On the undriven side of a small table robot, a wheel has to follow the table at its own speed while the 2 mm steel axle turns inside it. The axle's centre is 6 mm above the table. It sticks out 5.7 mm from the inner wall of a slot 7 mm wide, open below and at the rear, whose two walls are all that can keep the wheel on. The tread's middle should lie about 2.9 mm from the inner wall to match the wheel opposite, the load is up to 0.5 N, and the outer side is in plain view; 50,000 a year.

Nothing holds this wheel but the slot, so its length does the work. It is 6.3 mm long and has 0.7 mm to wander. The axle is then still about 5 mm inside it, and it cannot come off.

The diameter is 12 mm, from the axle's height. The tread lies between 0.4 and 4.7 mm from the wheel's inner face, which puts its middle 2.75 mm from the wall when the wheel stands 0.2 mm off it. The 2.2 mm bore turns freely on the axle, with a lead-in at each end.

A 4.4 mm boss, 0.4 mm high, is all that meets the inner wall, which keeps the drag low.

The extra length shows as two smaller steps on the outer side, 9.4 and 6.4 mm across. Hollows from the inner side follow the tread and the first step and leave about 1.2 mm of skin, and 1.9 under the smallest step, which limits sink marks on the visible face. ABS is enough for 0.5 N.

The part in FreeCAD (millimetres):

```python
"""Loose wheel."""

import math

import FreeCAD as App
import Part
from FreeCAD import Vector

RIB = 1.2
CORE_DRAFT = 0.5
LEAN = 0.05
BEARING_D = 2.2
END_PLAY = 0.2
LEAD_IN = 0.3
BOSS_D = 4.4
WHEEL_D = 12
WHEEL_R = 0.3
LOOSE_STEPS = ((WHEEL_D, 4.7), (9.4, 5.6), (6.4, 6.3))  # diameter, and where it ends


def section(*corners):
    """The half section of a round piece, as radius and height."""
    points = [Vector(r, 0, z) for r, z in corners]
    return Part.Face(Part.makePolygon(points + points[:1]))


def revolve(profile):
    return profile.revolve(Vector(0, 0, 0), Vector(0, 0, 1), 360)


def hollow(inner_r, outer_r, mouth, floor):
    """The half section of a drafted ring that cores out a wheel."""
    return section((inner_r, mouth), (outer_r, mouth), (outer_r - LEAN, floor), (inner_r + LEAN, floor))


def bore(diameter, z0, z1):
    """The half section of a through bore with a lead-in at each end."""
    r = diameter / 2
    return section((0, z0), (r + LEAD_IN, z0), (r, z0 + LEAD_IN), (r, z1 - LEAD_IN), (r + LEAD_IN, z1), (0, z1))


wheel = Part.makeCylinder(BOSS_D / 2, 2 * END_PLAY)
for start, (diameter, end) in zip((2 * END_PLAY, *[end for _, end in LOOSE_STEPS]), LOOSE_STEPS):
    height = end - start
    top_r = diameter / 2 - height * math.tan(math.radians(CORE_DRAFT))
    step = Part.makeCone(diameter / 2, top_r, height, Vector(0, 0, start))
    rim = [e for e in step.Edges if abs(e.CenterOfMass.z - end) < 1e-4]
    wheel = wheel.fuse(step.makeFillet(WHEEL_R, rim)).removeSplitter()
for diameter, end in LOOSE_STEPS[:2]:  # cored from the inner side
    wheel = wheel.cut(revolve(hollow(BOSS_D / 2, diameter / 2 - RIB, 2 * END_PLAY, end - RIB)))
wheel = wheel.cut(revolve(bore(BEARING_D, 0, LOOSE_STEPS[-1][1])))

result = wheel.removeSplitter()
Part.show(result)
```
